- Front cap of a cylindrical battery pack, about 1 kg, that slides blind down a long tube and plugs itself in. Datum: the cap's front face and the pack's axis, mm.
- Seat: the front face lands on a flat metal floor.
- Two guide pins, 4 across with ends chamfered by 0.4, stand 12 out of that floor, 12 to each side and 14 above the axis. They must line the pack up before the plug meets.
- Power socket: body 21 × 10.6, on the axis. It stands on a round board 46.2 across, whose front is 16 behind the face. The socket's nose, 18.4 × 8, stands 10 ahead of the face; the plug, with a mouth of 18.7 × 8.3, waits in a slot in the floor, its end 0.7 below it.
- The board has two 12 wide solder ears reaching to radius 24, one at the top and one 72° round, clockwise seen from the front.
- Pack sleeve: 52 outside, 50.6 inside.
- Socket, board and sleeve are glued to the cap.
- Air round the pack must reach the socket's opening when seated, for a vacuum test.
- Load: the pack's weight nose-down, 10 N, and the push that mates the plug.
- Dry inside. 300 yearly.

Blind plugging sets the shape. The guide holes are 4.4 mm with a mouth chamfered to 5.4 mm, and they are 13 mm deep for pins of 12. Their ends are closed, which keeps a metal pin away from the live board behind. With the pin's own chamfer, a mouth catches it up to 1.1 mm off, about 3° of turn, and a round tube doesn't hold the pack's angle, so the pack is turned by hand until it drops onto the pins. The plug meets 9.3 mm before the seat, when the pins are 2.7 mm in.

A collar 11 mm deep goes round the socket with 0.2 mm a side and takes sideways push off its solder joints. The board rests on a ledge 16 mm behind the face. The plug's push drives socket and board back, off that ledge, so the glue in the collar must take it: 100 N over some 630 mm² is 0.16 MPa, which is little. A 6 mm spigot behind the shoulder enters the sleeve, and two 12.8 mm slots in it let the ears through, with hollows for the solder.

The face would seal against its flat seat, so a groove 6 mm wide and 0.7 mm deep leads from the socket's opening to the rim and lets the air through.

The face is 1.8 mm thick and the wall 2 mm, enough for 10 N and a hand's push. The wall is hollowed out ahead of the ledge, an undercut that would lock a mould's core. Laser-sintered PA12 makes it in one piece, and it insulates.

Sintering holds about ±0.3 mm, so with only 0.2 mm of play across the socket and in the sleeve, either could bind by 0.1 mm. The socket's opening is therefore 21.4 × 11 mm and the spigot 50.2 mm across: each has 0.4 mm of play, and still 0.1 mm at worst. The socket can then sit up to 0.35 mm off centre, which uses up the 0.15 mm a side of its nose in the plug and the 0.2 mm of the pins in their holes. So the glue must set with the cap seated on a block that has two guide pins and an unwired plug, placed as in the floor, and with the board held on its ledge.

The part in build123d (millimetres):

```python
"""Pack head. The pack's front cap. Its face is the pack's seat, and its spigot carries the cells; the guide pins' holes are blind. z runs back from the face, and y points down."""

from build123d import *

BATTERY_Z = 47
LEAD_IN = 0.5
GUIDE_PINS = [(x * 12, BATTERY_Z + 14) for x in (1, -1)]
PIN_REACH = 12
PACK_R = 26
SLEEVE_WALL = 0.7
PACK_HEAD = 22
CAP_SPIGOT = 6


def block(x0, x1, y0, y1, z0, z1):
    return Solid.make_box(x1 - x0, y1 - y0, z1 - z0, Plane((x0, y0, z0)))


def rod(start, end, d, d_end=None):
    """A cylinder, or a cone that ends in d_end, between two points."""
    way = Vector(end) - Vector(start)
    plane = Plane(start, z_dir=way)
    return Solid.make_cone(d / 2, d_end / 2, way.length, plane) if d_end else Solid.make_cylinder(d / 2, way.length, plane)


def outline(*runs):
    """A closed wire in the XY plane: each run is a point or the points of a spline, and straight lines join them."""
    runs = [[Vector(*p) for p in (run if isinstance(run[0], (tuple, list)) else [run])] for run in runs]
    edges = []
    for run, after in zip(runs, runs[1:] + runs[:1]):
        if len(run) > 1:
            edges.append(Edge.make_spline(run))
        if (run[-1] - after[0]).length > 1e-6:
            edges.append(Edge.make_line(run[-1], after[0]))
    return Wire(edges)


def upright(wire, z0, z1):
    return Solid.extrude(Face(Pos(Z=z0) * wire), (0, 0, z1 - z0))


def rounded_box(y0, y1, z0, z1, r):
    corners = [(y0, z0, 0), (y1, z0, 0), (y1, z1, 0), (y0, z1, 0)]
    face = Face(Wire.make_polygon(corners))
    return face.fillet_2d(r, face.vertices()).outer_wire()


def turned(*points):
    """A solid of revolution about z through (radius, z) points; a list among them is a spline."""
    with BuildPart() as piece:
        with BuildSketch(Plane.XZ):
            add(Face(outline(*points)))
        revolve(axis=Axis.Z)
    return piece.solid()


def bore(d, z0, z1, spots=((0, 0),)):
    return [Solid.make_cylinder(d / 2, z1 - z0, Plane((x, y, z0))) for x, y in spots]


PACK_BORE_R = PACK_R - SLEEVE_WALL
PACK_PINS = [(x, BATTERY_Z - z) for x, z in GUIDE_PINS]
AIRWAY_W, AIRWAY_DEPTH = 6, 0.7  # a groove in the pack's face joins the air round the pack to the socket's opening
MINUS_TURN, CELL_TURN = 270, 72
PLUS_TURN = MINUS_TURN + CELL_TURN
PACK_WIRE = 6
WIRE_R = 21
TAB_R = WIRE_R + PACK_WIRE / 2
TAB_W = 12


def ear(turn, z0, z1, play=0):
    """An ear of the protection board, or its room."""
    return block(WIRE_R - 2, TAB_R + 5 * play, -TAB_W / 2 - play, TAB_W / 2 + play, z0, z1).rotate(Axis.Z, turn)


shoulder, hole = PACK_HEAD - CAP_SPIGOT, PIN_REACH + 1
with BuildPart() as cap:
    add(turned((0, 0), (PACK_R - 1, 0), (PACK_R, 1), (PACK_R, shoulder), (PACK_BORE_R - 0.2, shoulder), (PACK_BORE_R - 0.2, PACK_HEAD), (23.3, PACK_HEAD), (23.3, shoulder), (22, shoulder), (22, shoulder - 1), (24, shoulder - 3), (24, 1.8), (0, 1.8)))
    add([upright(rounded_box(-12.2, 12.2, -7, 7, 4), 1, 11), *bore(7, 1, hole + 1.5, PACK_PINS)])
    add([upright(rounded_box(-10.7, 10.7, -5.5, 5.5, 3.5), 0, 12), *bore(4.4, 0, hole, PACK_PINS)], mode=Mode.SUBTRACT)  # the socket, like the spigot in its sleeve, has 0.4 of play, as sintering holds 0.3
    add([rod((x, y, 0), (x, y, LEAD_IN), 4.4 + 2 * LEAD_IN, 4.4) for x, y in PACK_PINS], mode=Mode.SUBTRACT)
    add(block(-AIRWAY_W / 2, AIRWAY_W / 2, 0, PACK_R + 1, 0, AIRWAY_DEPTH), mode=Mode.SUBTRACT)
    add([ear(turn, shoulder, PACK_HEAD, 0.4) for turn in (MINUS_TURN, PLUS_TURN)], mode=Mode.SUBTRACT)
    add([ear(turn, shoulder - 3, shoulder) & bore(48, 0, shoulder)[0] for turn in (MINUS_TURN, PLUS_TURN)], mode=Mode.SUBTRACT)  # for the solder

result = cap.part
```
